A sealed IP67 box under the roof of a survey catamaran holds a 96 x 124 x 36 mm router on two M4 weld studs, 69 to each side of the floor's middle, and carries a navigation lamp on each side; this part is its floor and side walls. Flat plates close the two ends, 172 apart, and a 6 mm thick aluminium rim with an opening of 168 x 278 is welded on top, 109 above the floor. Measured from the middle of the floor, the lamps (58 mm base, M12 stem) sit 38 aft and 72 up, facing square abeam, and a membrane vent with an M12 stem goes in the floor, 21 aft and 98 to port; it hangs in spray and sun, and 60 are needed a year.

One folded sheet gives floor and walls without a seam along the bottom, so only the ends and the rim need sealing welds. 5052 aluminium, 2 mm thick, folds without cracking and welds well.

The tub is 286 wide outside, which puts both walls under the rim with 2 mm of its lip inside them. The walls stand upright for the top 68 mm, so the lamps face abeam. Below that, a sloping facet on each side, 24 across and 40 high, leads to the floor. It makes four bends, all with a 2 mm inside radius.

There are only three holes, each 12.3 mm for an M12 stem. The two for the lamps are 72 up, so a 58 mm base spans 43 to 101, clear of the rim at 109. This sets the height of the facet: at 40, the flat of the wall starts 41 up, 2 mm below the base. With a facet 44 high it would start at 45, and the lowest 2 mm of the base would hang over the bend, where water can get past its gasket. The end plates follow the tub's outline, so their designer is asked to lower their facets from 44 to 40 too; otherwise the plates fall up to 2 mm short of the tub's outside. The vent's hole is in the floor, where the membrane faces down and no water can stand on it. The tub is powder-coated after welding.

The part in CadQuery (millimetres):

```python
"""Box tub. The radio box's floor, chines and sides; the underside of the floor is z = 0."""

import cadquery as cq

THIN = 2
BOX_X, BOX_LENGTH, BOX_HALF, BOX_DEPTH, BOX_CHINE = -169, 172, 143, 109, (24, 40)  # the chine's upper bend stays below the lamps' bases
LAMP = (-207, 72, 58)  # x from the boat's origin, like BOX_X and the vent's x; height over the floor's underside; diameter
BOX_VENT = (-190, 98)  # in the floor
FITTING, PANEL_PLAY = 12, 0.3  # the thread of vent and lamps, and its play in the hole

half = BOX_HALF - BOX_CHINE[0]
tub = (
    cq.Workplane("YZ")
    .polyline([
        (-half, 0), (half, 0), (BOX_HALF, BOX_CHINE[1]), (BOX_HALF, BOX_DEPTH),
        (-BOX_HALF, BOX_DEPTH), (-BOX_HALF, BOX_CHINE[1]),
    ])
    .close()
    .extrude(BOX_LENGTH / 2, both=True)
    .edges("|X and (not >Z)")
    .fillet(2 * THIN)
    .faces(">Z or <X or >X")
    .shell(-THIN)
)

lamps = (
    cq.Workplane("XZ")
    .center(LAMP[0] - BOX_X, LAMP[1])
    .circle((FITTING + PANEL_PLAY) / 2)
    .extrude(BOX_HALF + THIN, both=True)
)
vent = (
    cq.Workplane("XY")
    .center(BOX_VENT[0] - BOX_X, BOX_VENT[1])
    .circle((FITTING + PANEL_PLAY) / 2)
    .extrude(2 * THIN, both=True)
)

result = tub.cut(lamps).cut(vent)
```
